The second wheel of a servo's gear train turns about a pin whose foot stands on a plastic tower, and the drive reaches the wheel well below the tower's top. Heights from the underside of its teeth, in mm.
- Tower: 6.6 across, top at z 3.1, on the wheel's axis.
- Driving pinion: 12 teeth, module 0.3, 20°, shifted outward by 0.3 module, at 9.32 centres, z -0.6 to 1.3.
- A steel pinion is pressed in from above on a knurled spigot, 2.84 across and 1.15 long. The spigot's end must run 0.05 above the tower. The pinion's teeth start at z 4.3.
- On the driving pinion's axis, another gear 6.9 across stands from z 1.35 up.
- Float 0.2; 660 rpm; greased.
- At stall: 21 N on the teeth, 0.14 N m through the spigot.
- Yearly need: 200,000.

The teeth must sit low and the hub high, so the wheel is a hat: a toothed brim round the tower, and a drum that reaches over its top.

The brim is 0.9 thick, which leaves 0.45 under the neighbouring gear. At 21/(0.9 x 0.3 x 0.4) = 194 MPa its teeth are within brass. There are 50 of them, shifted inward by 0.3 module to suit the pinion.

The neighbouring gear comes within 9.32 - 3.44 = 5.88 of the axis, so the drum is 10.6 across, with 0.58 to spare. Bored to 8.6, it has a 1 mm wall and clears the tower by 1 mm a side.

The drum's top is 1.1 thick, from z 3.2 to 4.3. The spigot passes it by 0.05 and does the running on the tower. The 2.8 bore grips the knurl with 0.04 of press. The hat is turned and hollowed from bar, then hobbed.

The model, in CadQuery:

```python
"""Wheel 2. A hat: the drum stands over the tower."""

from math import acos, cos, pi, radians, sin, tan
import cadquery as cq


class Teeth:
    """Involute spur teeth."""

    def __init__(self, module, count, shift=0, backlash=0, pressure_angle=20):
        self.module = module
        self.count = count
        self.shift = shift
        self.backlash = backlash
        self.pressure_angle = pressure_angle

    @property
    def pitch_d(self):
        return self.module * self.count

    @property
    def tip_d(self):
        return self.module * (self.count + 2 + 2 * self.shift)

    @property
    def root_d(self):
        return self.module * (self.count - 2.5 + 2 * self.shift)


WHEEL_TEETH = Teeth(0.3, 50, -0.3)
BREAK = 0.1  # chamfer on small turned edges
HUB_BORE_D = 2.8  # for the steel pinion's knurled spigot
BRIM_T = 0.9
DRUM_D = 10.6
DRUM_L = 4.3
DRUM_EDGE = 0.3
DRUM_BORE_D, DRUM_TOP_T = 8.6, 1.1


def polar(r, angle):
    return r * cos(angle), r * sin(angle)


def tooth_outline(teeth):
    """A gear's section, with one tooth on +x."""
    alpha = radians(teeth.pressure_angle)
    base, root, tip = teeth.pitch_d / 2 * cos(alpha), teeth.root_d / 2, teeth.tip_d / 2
    thickness = teeth.module * (pi / 2 + 2 * teeth.shift * tan(alpha)) - teeth.backlash

    def half_angle(r):
        roll = acos(min(base / r, 1))
        return thickness / teeth.pitch_d + tan(alpha) - alpha - tan(roll) + roll

    foot, step = max(base, root), 2 * pi / teeth.count
    middle = (foot + tip) / 2
    outline = cq.Workplane("XY").moveTo(*polar(root, -half_angle(foot)))
    for at in (k * step for k in range(teeth.count)):
        if foot > root:
            outline = outline.lineTo(*polar(foot, at - half_angle(foot)))
        outline = (
            outline
            .threePointArc(polar(middle, at - half_angle(middle)), polar(tip, at - half_angle(tip)))
            .threePointArc(polar(tip, at), polar(tip, at + half_angle(tip)))
            .threePointArc(polar(middle, at + half_angle(middle)), polar(foot, at + half_angle(foot)))
        )
        if foot > root:
            outline = outline.lineTo(*polar(root, at + half_angle(foot)))
        outline = outline.threePointArc(
            polar(root, at + step / 2), polar(root, at + step - half_angle(foot))
        )
    return outline.close()


drum = (
    cq.Workplane("XY")
    .circle(DRUM_D / 2)
    .extrude(DRUM_L)
    .faces(">Z")
    .edges()
    .fillet(DRUM_EDGE)
)
drum_bore = cq.Workplane("XY").circle(DRUM_BORE_D / 2).extrude(DRUM_L - DRUM_TOP_T)

wheel = (
    tooth_outline(WHEEL_TEETH)
    .extrude(BRIM_T)
    .union(drum)
    .cut(drum_bore)
    .faces(">Z")
    .workplane(origin=(0, 0, DRUM_L))
    .hole(HUB_BORE_D)
    .faces(">Z")
    .edges(cq.selectors.RadiusNthSelector(0))
    .chamfer(BREAK)
)

result = wheel
```
